A service hatch on the back of an outdoor cabinet lies on the outside of a 3 mm ASA wall, and its screws need something to hold in: that is this part, one inside the wall along each upright edge, so 120 a year. The hatch is 3 mm thick and held by 4.2 × 16 mm tapping screws, 12 mm outside the edge of the wall's opening, one at mid height and one 238.5 mm above and below it. On one side a key lock's tongue, 19 mm wide, turns in behind the part, 12.2 mm from the wall's inner face, and must find a firm stop there if someone pries at the hatch.

Hatch and wall together take 6 mm of the screw, so 10 mm are left to bite. A bar 11.5 mm thick holds all of that, and also ends 0.7 mm short of the lock's tongue, which then bears on it when the hatch is pulled. Plain 12 mm sheet would end only 0.2 mm short, and that gap is too small: sheet can be 5% too thick, which is 0.6 mm on the bar and 0.15 mm each on hatch and wall, so the bar could stand 0.7 mm in the tongue's way and the lock wouldn't turn. The bar is therefore planed from that sheet to 11.5 ± 0.2 mm; that leaves the tongue at least 0.2 mm, less the glue, and still covers the screws' tips.

It is ASA like the wall, so that the two bond well and grow alike in the sun. The bar is 20 mm wide and 517 mm long. This gives over 100 cm² of glue, keeps its edge 2 mm back from the opening, and leaves 20 mm beyond the outer screws, so they don't split its ends.

Three 3.3 mm pilot holes go right through. With the holes on the centreline the strip has no left or right, and it needs only sawing, planing and drilling.

CAD program (OpenSCAD, mm):

```openscad
// Hatch strip. Takes the hatch's screws. Drawn lying down: y is upward on the cabinet, and z = 0 is the face on the wall.

$fn = 96;

eps = 0.01;
tapping_pilot = 3.3;
hatch_z = [695, 1252];
hatch_strip = [20, 11.5];  // width, thickness; planed to within 0.2, so that the lock's tongue clears it
hatch_mid_z = (hatch_z[0] + hatch_z[1]) / 2;
hatch_screw_z = [hatch_z[0] + 40, hatch_mid_z, hatch_z[1] - 40];
hatch_strip_l = hatch_z[1] - hatch_z[0] - 40;

difference() {
    translate([-hatch_strip[0] / 2, -hatch_strip_l / 2, -hatch_strip[1]])
        cube([hatch_strip[0], hatch_strip_l, hatch_strip[1]]);

    for (z = hatch_screw_z)
        translate([0, z - hatch_mid_z, -hatch_strip[1] - eps])
            cylinder(d = tapping_pilot, h = hatch_strip[1] + 2 * eps);
}
```
